- **Job:** when a leg of this walking aid is taken off, it is hung up or strapped to a bag by 25 mm webbing. The leg needs an eye for that at its knee end, which folds aside and stays where it is put.
- **Pivot:** a shoulder screw, 5 mm across and 6 mm long under its head. The 6 mm also hold a 1.5 mm washer and a felt ring that should be squeezed from 2 to about 1.5 mm.
- **Stop:** a fixed 4 mm pin parallel to the screw, 16.5 mm above it on the leg's line. The eye turns from straight down to 100° to one side.
- **Housing:** round the pivot, 40 mm in radius, with a slot 4.7 mm high. The slot passes a piece up to 45 mm wide.
- **Load:** a leg of 0.35 kg; allow ten times its weight for a jerk, 35 N. Nothing in walking.
- **Number:** 1,600 a year, outdoors.

The piece is flat and lightly loaded, so it is laser cut from 6061-T6 plate, tumbled, reamed at the pivot and anodised. Left square, as cut, its edges would chafe the webbing and the hand that turns it, so tumbling rounds them by about 0.3 mm. That comes before reaming, so that the bore keeps its size, and before anodising, which it would wear off. The screw's 6 mm, less the washer and the squeezed felt, leave 3 mm; 3.04 mm plate fits. The felt's friction then holds the lug at any angle.

Round the pivot it is a disc 42 mm across, and the tongue keeps that width to 48 mm. The eye is a 28 x 3.2 mm slot at 42.6 mm, so it lies just outside the 40 mm housing and 25 mm webbing threads through. The bridge beyond it is 3.8 mm wide. As a 28 mm beam, with the 35 N spread along it by the webbing, it sees about 17 MPa.

A curved slot, 4.4 mm wide at 16.5 mm radius, runs over the fixed pin, and its two ends stop the lug at straight and at 100°. That costs no extra piece.

A 16 x 28 mm window between pivot and eye only saves weight.

The part in build123d (millimetres):

```python
"""Knee lug, about its pivot; x runs down the leg. The eye by which a leg that is taken off is hung up or strapped to a bag. It is turned by hand, stays where it is put, and carries nothing in walking."""

from build123d import *

KNEE_BEND = 100
PILOT_FIT = 0.03
KNEE_PIVOT = (5, 6, 4, 8)
LUG_L = 48
LUG_W = 42
LUG_T = 3.04
LUG_CORNER = 8
LUG_EDGE = 0.3  # rounded by tumbling, to spare the webbing and the hand
LUG_BORE, LUG_STOP_R, LUG_SLOT_W, LUG_WINDOW = KNEE_PIVOT[0] + PILOT_FIT, 16.5, 4.4, (18, 34, 28)  # the window only lightens it
LUG_EYE, LUG_EYE_X = (28, 3.2), 42.6  # outside the housing, for 25 mm webbing
UP = (Align.CENTER, Align.CENTER, Align.MIN)
CUT = Mode.SUBTRACT


def outline(corners):
    """A sketch through corners (x, y) or (x, y, radius)."""
    with BuildSketch() as sketch:
        Polygon(*[corner[:2] for corner in corners], align=None)
        for x, y, *radius in corners:
            if radius:
                fillet(sketch.vertices().sort_by_distance((x, y, 0))[0], radius[0])
    return sketch.sketch


def pegs(spots, z0, z1, d0, d1=None, mode=Mode.ADD, on=Plane.XY):
    """Round bosses or holes from z0 to z1, d0 across at z0 and d1 at z1."""
    if z1 < z0:
        z0, z1, d0, d1 = z1, z0, d1 or d0, d0
    with Locations(*[on.location * Pos(x, y, z0) for x, y in spots]):
        if d1 in (None, d0):
            Cylinder(d0 / 2, z1 - z0, align=UP, mode=mode)
        else:
            Cone(d0 / 2, d1 / 2, z1 - z0, align=UP, mode=mode)


def holes(spots, z0, z1, d0, d1=None, on=Plane.XY):
    pegs(spots, z0, z1, d0, d1, CUT, on)


LUG_SLOT_ANGLES = (180 - KNEE_BEND + 0.5, 179.5)


def knee_lug_outline():
    with BuildSketch() as plan:
        Circle(LUG_W / 2)
        add(outline([(0, -LUG_W / 2), (LUG_L, -LUG_W / 2, LUG_CORNER), (LUG_L, LUG_W / 2, LUG_CORNER), (0, LUG_W / 2)]))
        with Locations(((LUG_WINDOW[0] + LUG_WINDOW[1]) / 2, 0)):
            RectangleRounded(LUG_WINDOW[1] - LUG_WINDOW[0], LUG_WINDOW[2], 5, mode=CUT)
        with Locations((LUG_EYE_X, 0)):
            SlotOverall(*LUG_EYE, rotation=90, mode=CUT)
        SlotArc(Edge.make_circle(LUG_STOP_R, start_angle=LUG_SLOT_ANGLES[0], end_angle=LUG_SLOT_ANGLES[1]), LUG_SLOT_W, mode=CUT)  # stops at straight and at full bend
    return plan.sketch


with BuildPart() as lug:
    extrude(knee_lug_outline(), LUG_T / 2, both=True)
    fillet(lug.edges().filter_by(Plane.XY), LUG_EDGE)  # before the bore, which is reamed after tumbling
    holes([(0, 0)], -LUG_T, LUG_T, LUG_BORE)

result = lug.part
```
